When a model helicopter flies inverted, its rotor pushes the 10 mm hardened mast down through its bearings with up to 150 N. We need a stop that turns with the mast, rests on the upper bearing and can be set without end play. The mast is plain here, with no hole, groove or flat. The bearing is 10 x 19 x 5 mm and its inner ring is 12.7 mm across at the face; its outer ring and flange stand still at the same level. Moving control parts leave 6.5 mm of free height above that face. It comes off whenever the mast is drawn. Quantity: 400 a year.

A plain mast and an adjustable position point to a clamped ring: turned 6061-T6, 18 mm across and 6 mm high, within the 6.5 mm available. Its lower end steps down to 12.5 mm for 0.7 mm, so it touches only the bearing's inner ring and clears the standing one.

Two M3 set screws sit at a right angle, 3.4 mm up, and draw the mast against the far side of the bore. The 4 mm wall gives each screw eight turns of thread. Tightened to 0.5 N m, a screw presses with roughly 0.5 / (0.2 x 0.003) = 830 N. At a friction of 0.15, the two points and the bore together hold about 400 N against the 150 N.

The hold depends on clean, dry steel, since the screws can't bite a hardened mast, so it should be proved by a push test.

The model, in OpenSCAD:

```openscad
// Mast collar.

$fn = 96;
eps = 0.01;

EDGE = 0.3;  // lead-in chamfers on turned and bored seats

MAST_D = 10;
COLLAR_D = 18;
COLLAR_H = 6;
COLLAR_SCREW_Z = 3.4;
COLLAR_WAYS = [0, 90];  // screws at a right angle draw the mast against the bore

FOOT_D = 12.5;
FOOT_H = 0.7;
FOOT_EDGE = FOOT_H / 4;

SCREW_D = 3;  // threads stand at their major diameter
SCREW_DEPTH = 4.5;

module collar() {
    foot_r = FOOT_D / 2;
    collar_r = COLLAR_D / 2;
    mast_r = MAST_D / 2;

    rotate_extrude()
        polygon([
            // outside, upward
            [foot_r - FOOT_EDGE, 0],
            [foot_r, FOOT_EDGE],
            [foot_r, FOOT_H],
            [collar_r - EDGE, FOOT_H],
            [collar_r, FOOT_H + EDGE],
            [collar_r, COLLAR_H - EDGE],
            [collar_r - EDGE, COLLAR_H],
            // bore, downward
            [mast_r + EDGE, COLLAR_H],
            [mast_r, COLLAR_H - EDGE],
            [mast_r, EDGE],
            [mast_r + EDGE, 0]
        ]);
}

module screw_hole() {
    translate([COLLAR_D / 2 + eps, 0, COLLAR_SCREW_Z])
        rotate([0, -90, 0])
            cylinder(d = SCREW_D, h = SCREW_DEPTH + eps);
}

difference() {
    collar();
    for (way = COLLAR_WAYS)
        rotate([0, 0, way])
            screw_hole();
}
```
